- One of two tubes that hold the backrest of a shower chair.
- Datum: the rear screw's axis at the underside of the leg frame, which this part passes under. An M6 screw goes up through both.
- Its front end is held up in a groove of the seat, 118 mm ahead: M6 screw, bearing face 23.5 mm above the datum.
- The backrest's line leans back 5.5 degrees and starts 179 mm behind and 11 mm below the datum. M6 screws cross it 240 and 324 mm up, and the backrest bears 11 mm in front of it.
- Both plastic neighbours grow in hot water.
- Load: 100 N backward, 282 mm up that line.
- Wet and soapy. 120,000 a year.

An L of anodised 6061-T6 tube, 22 x 1.5 mm, runs under the frame and up behind the backrest. The 22 mm follows from the 11 mm between axis and backrest.

The section at the rear screw is the weakest. Beside its 6.4 mm hole the tube keeps about 295 mm³, and 100 N on a 0.30 m lever gives about 102 MPa, well under the 240 MPa yield.

Ahead of that screw the tube is cranked up at 24 degrees, so that its nose reaches the seat's groove. The nose then presses on the seat when someone leans back, and the screw doesn't resist the moment alone. All bends have a 50 mm radius, and the holes lie on the straights. Such a bend stretches the tube's outside by 11/50 = 22%, about twice what T6 stands, so the tube is bent in the T4 temper and aged to T6 afterwards.

Each plastic neighbour gets one slot of 6.6 x 8.6 mm along the tube for its growth. The rear screw and the lower backrest screw have round holes, which locate the tube.

CAD program (CadQuery, mm):

```python
"""Back tube. The origin lies 89.9 mm ahead of the brief's datum and 346 mm below it; z is up."""

from math import cos, radians, sin, tan
import cadquery as cq

SEAT_Z = 386
SEAT_FLOOR = 15
REST_SCREW_Y = 42
FRAME_D = 25
FRAME_ANGLE = 39
BEND_R = 50
TUBE_WALL = 1.5
CRANK_ANGLE = 24
NEST = 0.33  # frame and back tube sink into each other's screw holes by this much
BACK_D, BACK_X, BACK_Y, BACK_LEAN = 22, 111, 269, 5.5
REST_AT = 282  # from the corner of the tube up to the middle of the backrest
BACK_TOP = REST_AT + 64
BACK_NOSE_Y, BACK_SCREW_Y, BACK_CRANK_Y = -52, -28, 56
SCREW_HOLE = 6.4
SLOT_W, SLOT_L = 6.6, 8.6  # at each plastic neighbour a round hole locates the tube, and a slot along it leaves room to grow in hot water
FLANGE_T = 1.5
FRAME_TOP = SEAT_Z - SEAT_FLOOR
BACK_Z = FRAME_TOP - FRAME_D - BACK_D / 2 + NEST
NOSE_Z = FRAME_TOP - FLANGE_T - BACK_D / 2
REAR_SCREW_R = BACK_X / cos(radians(FRAME_ANGLE))
UP = cq.Vector(0, 0, 1)


def bent_tube(d, corners, holes):
    """A tube bent in the XZ plane; holes: (kind, point on the centre line, direction), each through both walls."""
    path = cq.Wire.makePolygon(corners).fillet(BEND_R)
    tube = (
        cq.Workplane(cq.Plane(corners[0], (0, 1, 0), corners[1] - corners[0]))
        .circle(d / 2)
        .circle(d / 2 - TUBE_WALL)
        .sweep(path)
    )
    for kind, at, way in holes:
        hole = cq.Workplane(cq.Plane(at, (0, 1, 0), way))
        if kind == "slot":
            hole = hole.slot2D(SLOT_L, SLOT_W, 90)
        else:
            hole = hole.circle(SCREW_HOLE / 2)
        tube = tube.cut(hole.extrude(d, both=True))
    return tube


def back_layout():
    """Corners and holes of a back tube; x runs toward the rear of the chair."""
    lean = radians(BACK_LEAN)
    rise, run = cq.Vector(sin(lean), 0, cos(lean)), (NOSE_Z - BACK_Z) / tan(radians(CRANK_ANGLE))
    knee, ahead = cq.Vector(BACK_Y, 0, BACK_Z), cq.Vector(-cos(lean), 0, sin(lean))
    corners = [
        cq.Vector(BACK_NOSE_Y, 0, NOSE_Z),
        cq.Vector(BACK_CRANK_Y - run, 0, NOSE_Z),
        cq.Vector(BACK_CRANK_Y, 0, BACK_Z),
        knee,
        knee + rise * BACK_TOP,
    ]
    return corners, [
        ("slot", cq.Vector(BACK_SCREW_Y, 0, NOSE_Z), UP),
        ("screw", cq.Vector(REAR_SCREW_R * sin(radians(FRAME_ANGLE)), 0, BACK_Z), UP),
        ("screw", knee + rise * (REST_AT - REST_SCREW_Y), ahead),
        ("slot", knee + rise * (REST_AT + REST_SCREW_Y), ahead),
    ]


result = bent_tube(BACK_D, *back_layout())
```
